A blower cools a car's battery and hangs on two M6 studs beside the pack's end. This arm carries one of them. Sizes start at the lower of two threads in the pack's side.

- Seat: two cast bosses with M6 threads, one 20 mm above the other.
- Stud: M6, upright, welded into the arm. It stands 115 mm beyond the threads toward the blower and 15 mm inboard of the seat, on a face 43 mm up.
- Load: the blower's share on this stud. Its weight is not yet known, so give the stress for each kilogram.
- A shelf of the pack, 40 to 44 mm up, ends 26 mm beyond the threads. It comes within 19 mm of the seat's plane.
- An air duct stands inboard, from 32 mm off the seat's plane. Its flange, below the threads, comes within 19 mm.
- Temperature: -30 to 50 °C.
- Volume: 200,000 a year.

This is a cantilever 115 mm long, bolted to a side wall, with a level face at its tip. One bent sheet does both: an upright web takes the bolts, and its top edge turns inboard to carry the stud. A 10 mm lip along the inner edge makes it a channel. I stamp it from 1.9 mm galvanised steel in a progressive die.

The channel is 31 mm wide, so it passes outside the duct. Its top stops 2 mm short of the pack's shelf; from there only the web runs on to the bolts.

The web deepens as the bending moment grows, from 16 mm at the tip to almost 40 mm at the bolts. The weakest place is where the channel ends, 87 mm from the stud. There each kilogram bends the 30 mm deep web with 9.81 N x 87 mm / (1.9 x 30² / 6 mm³) = 3 MPa. Hanging 16 mm beside the web, it also twists it: 3 x 9.81 N x 16 mm / (30 x 1.9² mm³) = 4.3 MPa of shear.

The part in CadQuery (millimetres):

```python
"""Far arm. A channel. Its far side runs on as a web, which is bolted to the pack's side.
The lower thread is at x = -270, y = 155, z = 32. The blower lies toward -X, and inboard is -Y."""

import cadquery as cq

M6_CLEAR = 6.6
BRACKET_T = 1.9
STUD_HOLE = 6
TRAY_TOP = 76
SHELF_LEFT = -296
SEAT_Y = 155  # faces of the side bosses
LEFT_BRACKET_BOLTS = [(-270, 32), (-270, 52)]  # x, z
ARM_TIP = -402
FAR_ARM_Y, FAR_ARM_Z, FAR_ARM_LIP, FAR_ARM_END = 126, 75, 10, SHELF_LEFT - 2
FAR_ARM_STUD = (-385, 140)

back, lip, bend = SEAT_Y + BRACKET_T, FAR_ARM_Z - FAR_ARM_LIP, 2 * BRACKET_T
(x, low), (_, high) = LEFT_BRACKET_BOLTS
section = [
    (FAR_ARM_Y, lip),
    (FAR_ARM_Y, FAR_ARM_Z),
    (back, FAR_ARM_Z),
    (back, 0),
    (SEAT_Y, 0),
    (SEAT_Y, FAR_ARM_Z - BRACKET_T),
    (FAR_ARM_Y + BRACKET_T, FAR_ARM_Z - BRACKET_T),
    (FAR_ARM_Y + BRACKET_T, lip),
]
# rounded corners of the side view: x, z, radius
corners = [
    (ARM_TIP, lip - 6, 3),
    (FAR_ARM_END - 25, 47, 20),
    (x - 12, low - 10, 6),
    (x + 10, low - 10, 5),
    (x + 10, high + 9.5, 5),
    (FAR_ARM_END, high + 9.5, 3),
]
side = [(ARM_TIP, TRAY_TOP), *[c[:2] for c in corners], (FAR_ARM_END, TRAY_TOP)]

# the bent sheet, inner bends first
arm = (
    cq.Workplane("YZ", origin=(ARM_TIP, 0, 0))
    .polyline(section)
    .close()
    .extrude(-ARM_TIP)
    .edges("|X")
    .edges(">>Z[-2]")
    .fillet(bend - BRACKET_T)
    .edges("|X")
    .edges(">Z")
    .fillet(bend)
)

# trimmed to the side view
arm = arm.intersect(
    cq.Workplane("XZ", origin=(0, back, 0)).polyline(side).close().extrude(back)
)
for u, w, radius in corners:
    corner = cq.selectors.NearestToPointSelector((u, back - BRACKET_T / 2, w))
    arm = arm.edges("|Y").edges(corner).fillet(radius)

# ends of the lip
arm = arm.edges("|Y").edges("<Y").fillet(2)

bolt_holes = (
    cq.Workplane("XZ", origin=(0, back, 0))
    .pushPoints(LEFT_BRACKET_BOLTS)
    .circle(M6_CLEAR / 2)
    .extrude(BRACKET_T)
)
stud_hole = (
    cq.Workplane("XY", origin=(0, 0, FAR_ARM_Z))
    .center(*FAR_ARM_STUD)
    .circle(STUD_HOLE / 2)
    .extrude(-BRACKET_T)
)

result = arm.cut(bolt_holes).cut(stud_hole)
```
